Two ribs hang a survey drone's pod from its wing; each passes up to 130 N at 3 g from the spars to two M5 bolts. Take y aft from the nose and z up from the chord plane. The skins enclose a 276 mm chord, 12% thick with 3% camber.

Through the rib pass spars of 26 mm at y 90, z 6.5 and 10 mm at y 200, z 6. Upright metal bushes, 13 mm across and 22.5 mm long with a 16 × 2 mm head flange, stand at y 50 and 180 with their feet at z −11.7 and −7.7. A cable bundle needs 43 × 10 mm about y 140.5, z 2.5, and two 3 mm hoses pass at y 66.5, z 6. Two 8 mm pegs of a neighbouring frame enter at y 113 and 168, z 7. A sensor 22 mm long sticks to the side at y 50. One design must serve left and right; 120 a year, −20 to 70 °C.

So many crossing holes in a curved outline suit a PA12 powder print, and 120 a year would not repay a mould.

The rib is 20 mm wide, enough to surround the 13 mm bushes. It has an I section with a 2.4 mm web and 1.6 mm flanges where less happens, and is solid round the bolts and from the main spar to the rear bolt. The front bolt's load crosses the I section at y 61 to 74.5, past the 9 mm hole for the hoses. Even 130 N there shears the 47 mm² of web that is left at under 3 MPa, which PA12 bears easily. The solid stretch at y 39 to 61 also gives the sensor its flat face. Both sides are alike, so one piece serves left and right.

Each bush rests by its flange on a shoulder 20.5 mm above its foot. The bolt squeezes metal, and the nylon can't creep loose.

The rear peg has a round hole and sets the frame. The front one has a slot 1 mm longer, which takes up errors in pitch. A 7 mm land near the main spar sets the skins' height; elsewhere 0.4 mm is left for thick epoxy.

The model, in OpenSCAD:

```openscad
// Bolt rib.

$fn = 96;
eps = 0.01;

BOND = 0.1;
// under a formed skin, a printed piece stands on narrow lands in a bed of thickened epoxy
SKIN_BOND = 0.18;
SKIN_BED = 0.4;
LAND_W = 7;
CHORD = 276;
THICK = 0.12;
CAMBER = 0.03;
EDGE_LAND = 0.25;
PITOT_Y = 68;
STATIC_Y = -4;
TOTAL_Y = 1;
SPAR_Y = 90;
SPAR_Z = 6.5;
CENTRE_SPAR = 26;
REAR_SPAR_Y = 200;
REAR_SPAR_Z = 6;
REAR_SPAR = 10;
BOLTS = [[50, -11.7], [180, -7.7]];
BOLT_RIB_W = 20;
BUSH_D = 13;
BUSH_L = 22.5;
BUSH_FLANGE = [16, 2];
LANE_SLOT = [43, 10];
LANE_Y = 140.5;
LANE_Z = 2;
HOSE_Z = 6;
// the rear peg sets the frame; the front one lies in a slot
FRAME_ROD_D = 8;
FRAME_ROD_Y = 27.5;
FRAME_ROD_Z = 7;
FRAME_ROD_PLAY = 1;

CENTRE_TUBES = [[SPAR_Y, SPAR_Z, CENTRE_SPAR], [REAR_SPAR_Y, REAR_SPAR_Z, REAR_SPAR]];

// Slopes of a cubic spline through p, one unit of parameter per span; the end slopes stay.
function relax(p, m, rounds) =
    rounds == 0 ? m :
    relax(p, [for (i = [0 : len(p) - 1])
        i == 0 || i == len(p) - 1 ? m[i]
            : (3 * (p[i + 1] - p[i - 1]) - m[i - 1] - m[i + 1]) / 4], rounds - 1);

function end_slope(a, b, c, d) = (-11 * a + 18 * b - 9 * c + 2 * d) / 6;

function spline(p, cuts = 8) =
    let (
        n = len(p) - 1,
        first = end_slope(p[0], p[1], p[2], p[3]),
        last = -end_slope(p[n], p[n - 1], p[n - 2], p[n - 3]),
        guess = [for (i = [0 : n]) i == 0 ? first : i == n ? last : (p[i + 1] - p[i - 1]) / 2],
        m = relax(p, guess, 40)
    )
    concat([for (i = [0 : n - 1], k = [0 : cuts - 1])
        let (t = k / cuts, s = 1 - t)
        p[i] * (1 + 2 * t) * s * s + m[i] * t * s * s
            + p[i + 1] * t * t * (3 - 2 * t) - m[i + 1] * t * t * s], [p[n]]);

// Upper (1) or lower (-1) face of a four-digit section, or its camber line (0).
function height(y, side) =
    let (
        t = max(y / CHORD, 0),
        half = 5 * THICK * (0.2969 * sqrt(t) - 0.126 * t - 0.3516 * pow(t, 2)
            + 0.2843 * pow(t, 3) - 0.1036 * pow(t, 4))
    )
    CHORD * (5 * CAMBER * t * (1 - t) * (1 - 0.45 * t) + side * half) + side * EDGE_LAND * t;

// One face of the section from the nose back to end, offset outward.
function flank(side, out, end) =
    spline([for (k = [0 : 16])
        let (
            u = k / 16,
            y = end * u * u,
            n = k == 0 ? [-1, 0] : side * [height(y, side) - height(y + 0.001, side), 0.001]
        )
        [y + out * pow(y / CHORD, 4), height(y, side)] + n / norm(n) * out]);

// The y at which the section has thinned to that.
function thin_end(thickness) =
    max([for (y = [1 : CHORD]) if (height(y, 1) - height(y, -1) >= thickness) y]);

module flat_foil(out, end) {
    upper = flank(1, out, end);
    lower = flank(-1, out, end);
    polygon(concat(upper, [for (i = [len(lower) - 1 : -1 : 1]) lower[i]]));
}

// Stands a chordwise profile up, its thickness running along x.
module upright() {
    rotate([90, 0, 90]) children();
}

module slot(length, d) {
    hull()
        for (s = [-1, 1])
            translate([s * (length - d) / 2, 0]) circle(d = d);
}

// A printed rib of I section, solid over the chordwise stretches given.
module hard_rib(width, solid) {
    web = 2.4;
    flange = 1.6;
    difference() {
        upright() linear_extrude(width, center = true) {
            intersection() {
                flat_foil(-SKIN_BOND, thin_end(4));
                translate([SPAR_Y + 5, 0]) square([LAND_W, 80], center = true);
            }
            flat_foil(-SKIN_BED, thin_end(4));
        }
        for (x = [web / 2, -width / 2 - eps])
            translate([x, 0, 0]) upright() linear_extrude((width - web) / 2 + eps)
                difference() {
                    flat_foil(-SKIN_BED - flange, thin_end(8));
                    for (t = CENTRE_TUBES)
                        translate([t[0], t[1]]) square([t[2] + 5, 60], center = true);
                    for (s = solid)
                        translate([s[0], -40]) square([s[1] - s[0], 80]);
                }
        for (t = CENTRE_TUBES)
            translate([0, t[0], t[1]]) rotate([0, 90, 0])
                cylinder(d = t[2] + 2 * BOND, h = 2 * width, center = true);
    }
}

module bolted_rib() {
    hard_rib(BOLT_RIB_W, concat([for (b = BOLTS) [b[0] - 11, b[0] + 11]], [[SPAR_Y, BOLTS[1][0]]]));
}

module bush_holes() {
    for (b = BOLTS) translate([0, b[0], b[1]]) {
        translate([0, 0, -5]) cylinder(d = BUSH_D + 2 * BOND, h = 45);
        translate([0, 0, BUSH_L - BUSH_FLANGE[1]])
            cylinder(d = BUSH_FLANGE[0] + 0.5, h = 40 - BUSH_L + BUSH_FLANGE[1]);
    }
}

difference() {
    bolted_rib();
    upright() linear_extrude(2 * BOLT_RIB_W, center = true) {
        translate([LANE_Y, LANE_Z + 0.5]) slot(LANE_SLOT[0], LANE_SLOT[1]);
        translate([PITOT_Y + (STATIC_Y + TOTAL_Y) / 2, HOSE_Z]) circle(4.5);
        translate([LANE_Y + FRAME_ROD_Y, FRAME_ROD_Z]) circle(FRAME_ROD_D / 2 + BOND);
        translate([LANE_Y - FRAME_ROD_Y, FRAME_ROD_Z])
            slot(FRAME_ROD_PLAY + FRAME_ROD_D + 2 * BOND, FRAME_ROD_D + 2 * BOND);
    }
    bush_holes();
}
```
